This wall closes the rear of a cold metal liner (4 °C, in a 25 °C room) and hangs it on the warm aluminium bulkhead. Sizes in mm, from the liner's middle and rear end; heights from the housing's underside.

- Liner end: 167 wide, heights 12.7 to 206.5, corners R3. It must be sealed; its height varies by some tenths.
- Bulkhead: 13 behind, opening 86 wide, heights 90 to 197. M3 clearance holes 47.5 either side at 115 and 175.
- Cooling unit: enters from behind, centred at 145; its foam plug is 85 x 103, corners R4.2. Leads need a 6 mm passage beneath, 23 left.
- Air baffle, in front: M3 studs 47.5 either side at 97 and 193.
- Tubes with 12 mm spigots: drain central at height 18, falling 7 degrees; nitrogen 57 right at 34, level. The liner floor's surface is at 14.2.
- Carries about 30 N of liner, drawers and plates.
- 300 a year.

Heat is the main concern, because this part joins a cold liner to a warm bulkhead. I chose PVC. The collar that touches the bulkhead has a section of about 3,200 mm² and is 13 mm long, so at 21 K it passes 0.16 x 0.0032 x 21/0.013 = 0.8 W. Aluminium would bridge the insulation.

Elsewhere the wall is 3 mm thick and leaves 10 mm behind it for foam. Only the collar and two 20 mm bosses for the tubes reach back to the bulkhead.

A 5 mm deep rebate takes the liner's end in sealant, with 0.25 mm of play at the sides and 0.6 mm on top for the folded height. The drain's 8.8 mm bore starts 0.7 mm below the floor's surface, so water runs into it.

The M3 threads are 9.5 mm deep, three diameters, as plastic threads are weak. They are blind, with 2 mm of PVC left, so no moist air passes. At this volume the part is milled from plate, without a mould.

The part in OpenSCAD (millimetres):

```openscad
// Liner back. Chamber side up. Its collar is screwed to the bulkhead and carries the liner.

$fn = 96;

SIDES = [-1, 1];
T = 1.52;  // all aluminium sheet, and its inside bend radius
PITCH = 0.5;  // M3
WIDTH = 194;
HEIGHT = 227;
INSIDE_X = WIDTH / 2 - T;
INSIDE_Z = HEIGHT - T;
BULKHEAD_Y = 315;
SIDE_FOAM = 12;
ROOF_FOAM = 19;
BACK_FOAM = 10;
// the back wall is plastic, so that the cooler doesn't chill the liner
BACK_T = 3;
RIM_W = 2.5;
RIM_L = 5;
BACK_LOW = 6;
LINER_X = INSIDE_X - SIDE_FOAM;
LINER_L = BULKHEAD_Y - BACK_FOAM - BACK_T;
LINER_TOP = INSIDE_Z - ROOF_FOAM;
FLOOR_Z = 18;
FALL = 1;  // the floor falls by so many degrees to the drain
REBATE_PLAY = 0.25;
REBATE_TOP = 0.6;
LEAD_IN = 0.6;
PORTS = [[0, 18, 7], [57, 34, 0]];  // drain and purge: x, height (y here) at the wall, degrees of fall
PORT_BORE = 8.8;
SPIGOT_D = 12;
PORT_SEAT = 3;
PORT_BOSS = 20;
NOTCH_R = 3.3;
COOLER_Z = 145;
// cold sink and inner fan pass through the hatch
HATCH_W = 85;
HATCH_H = 103;
HATCH_R = 4.2;
COLLAR_W = 104;
COLLAR_Z = [86, 201];
COLLAR_SCREW_X = 47.5;
COLLAR_SCREW_Z = 30;
COLLAR_THREAD = 9.5;
BAFFLE_POST_Z = 48;
// the leads lie in an open notch, which soft putty seals
LEAD_X = -23;
LEAD_W = 6;
eps = 0.01;

function fallen(z, run, degrees) = z - run * tan(degrees);

BACK_X = LINER_X + REBATE_PLAY + RIM_W;
BACK_DEEP = BACK_T + BACK_FOAM;

// Outlines by their edges: x0, y0, x1, y1
BACK_OUTLINE = [-BACK_X, BACK_LOW, BACK_X, LINER_TOP + REBATE_TOP + RIM_W];
REBATE = [
    -LINER_X - REBATE_PLAY, fallen(FLOOR_Z, LINER_L, FALL) - REBATE_PLAY,
    LINER_X + REBATE_PLAY, LINER_TOP + REBATE_TOP
];
COLLAR = [-COLLAR_W / 2, COLLAR_Z[0], COLLAR_W / 2, COLLAR_Z[1]];
HATCH = [-HATCH_W / 2, COOLER_Z - HATCH_H / 2, HATCH_W / 2, COOLER_Z + HATCH_H / 2];

// Spans its child between the four corners, set in by the radius.
module cornered(edges, radius) {
    hull()
        for (x = [edges[0] + radius, edges[2] - radius], y = [edges[1] + radius, edges[3] - radius])
            translate([x, y]) children();
}

// A rectangle with round corners, by its edges.
module rounded(edges, radius) {
    cornered(edges, radius) circle(radius);
}

module drilled(d, depth) {
    translate([0, 0, -depth]) cylinder(d = d, h = depth + eps);
}

// Blind thread, drilled three pitches deeper.
module tapped(d, depth) {
    drilled(d, depth);
    drilled(d - PITCH, depth + 3 * PITCH);
}

// The seat for the liner's end, with a lead-in.
module rebate() {
    linear_extrude(RIM_L + eps) rounded(REBATE, NOTCH_R);
    translate([0, 0, RIM_L - LEAD_IN - eps])
        cornered(REBATE, NOTCH_R)
            cylinder(h = LEAD_IN + 2 * eps, r1 = NOTCH_R - eps, r2 = NOTCH_R + LEAD_IN + eps);
}

// Bore and spigot socket, with a conical seat between them.
module port() {
    bore = PORT_BORE / 2;
    socket = SPIGOT_D / 2 + 0.05;
    rotate_extrude()
        polygon([
            [0, PORT_SEAT - BACK_DEEP],
            [bore, PORT_SEAT - BACK_DEEP],
            [bore, PORT_SEAT - (socket - bore) / tan(118 / 2)],
            [socket, PORT_SEAT],
            [socket, PORT_SEAT + BACK_DEEP],
            [0, PORT_SEAT + BACK_DEEP]
        ]);
}

module bosses() {
    translate([0, 0, -BACK_DEEP])
        linear_extrude(BACK_DEEP - eps) {
            rounded(COLLAR, 3);
            for (p = PORTS)
                translate([p[0], fallen(p[1], BACK_T + BACK_FOAM / 2, p[2])])
                    circle(d = PORT_BOSS);
        }
}

module back() {
    difference() {
        union() {
            difference() {
                translate([0, 0, -BACK_T])
                    linear_extrude(BACK_T + RIM_L) rounded(BACK_OUTLINE, NOTCH_R + RIM_W);
                rebate();
            }
            bosses();
        }

        // hatch and lead notch
        translate([0, 0, -BACK_DEEP - eps])
            linear_extrude(BACK_DEEP + 2 * eps) {
                rounded(HATCH, HATCH_R);
                translate([LEAD_X, COOLER_Z - HATCH_H / 2]) circle(d = LEAD_W);
            }

        // baffle posts from the chamber side, collar screws from behind
        for (s = SIDES, k = SIDES) {
            translate([s * COLLAR_SCREW_X, COOLER_Z + k * BAFFLE_POST_Z, 0])
                tapped(3, COLLAR_THREAD);
            translate([s * COLLAR_SCREW_X, COOLER_Z + k * COLLAR_SCREW_Z, -BACK_DEEP])
                rotate([180, 0, 0]) tapped(3, COLLAR_THREAD);
        }

        for (p = PORTS)
            translate([p[0], p[1], 0]) rotate([180 - p[2], 0, 0]) port();
    }
}

back();
```
